Water jets (IP65) must not enter the handle of a car's charging connector where its 13.5 mm cable comes out through a 14 mm hole in the tail. The tail's face is the datum; it falls away at 0.6° to both sides of its middle line, and a rigid cover is screwed against it by two 2.9 mm screws in blind holes, 18.5 mm to each side of the cable. The cover has a recess 46.9 mm across and 1.6 mm deep, where it presses only outside 42.4 mm diameter, round the screws and in a narrow ring round the cable's socket, and that socket narrows from 18 to 17.65 mm and ends 11.5 mm from the datum; a clamp in the handle takes the cable's pull, the connector lives outdoors at −30 to +50 °C, and 20,000 seals are needed a year.

Water has two ways in, along the cable and under the cover, and one piece of rubber can close both: a disc with a sleeve. I choose EPDM, which stands weather and stays elastic at −30 °C, and compression-mould it.

The disc is 46.4 mm across and 2.15 mm thick. The cover presses it to 1.6 mm at the middle line, a squeeze of a quarter. At the rim the sloping face takes back 0.24 mm, which still leaves 0.31/2.15 = 14%. Two 3 mm holes let the screws through.

The sleeve's bore is 12.7 mm, so it stretches 6% over the cable and grips before the cover is on. Its wall is about 2.65 mm and the socket leaves 2.2 mm, so stretch and squeeze together thin it by nearly a fifth.

Rubber changes shape but hardly volume. The sleeve therefore ends 8 mm from the datum and fills about three quarters of the socket. Its last 2 mm taper, so that it finds its way in.

The part in FreeCAD (millimetres):

```python
"""Cable seal."""

import FreeCAD as App
import Part
from FreeCAD import Vector

SEALED_D = 12.7
TAIL_SCREWS = [(0, -18.5), (0, 18.5)]
SEAL_R = 23.2
SEAL_T = 1.6
SLEEVE_D = 18


def turned(*profile):
    """A profile of (radius, z) revolved about Z."""
    points = [Vector(r, 0, z) for r, z in profile]
    half = Part.Face(Part.makePolygon(points + points[:1]))
    return half.revolve(Vector(0, 0, 0), Vector(0, 0, 1), 360)


bore, free = SEALED_D / 2, SEAL_T + 0.55
part = turned((bore, 0), (SEAL_R, 0), (SEAL_R, free), (SLEEVE_D / 2 + 0.1, free), (SLEEVE_D / 2, 6), (SLEEVE_D / 2 - 0.9, 8), (bore, 8))  # fills three quarters of its pocket
for x, y in TAIL_SCREWS:
    part = part.cut(Part.makeCylinder(3 / 2, free, Vector(x, y, 0)))

result = part
Part.show(result)
```
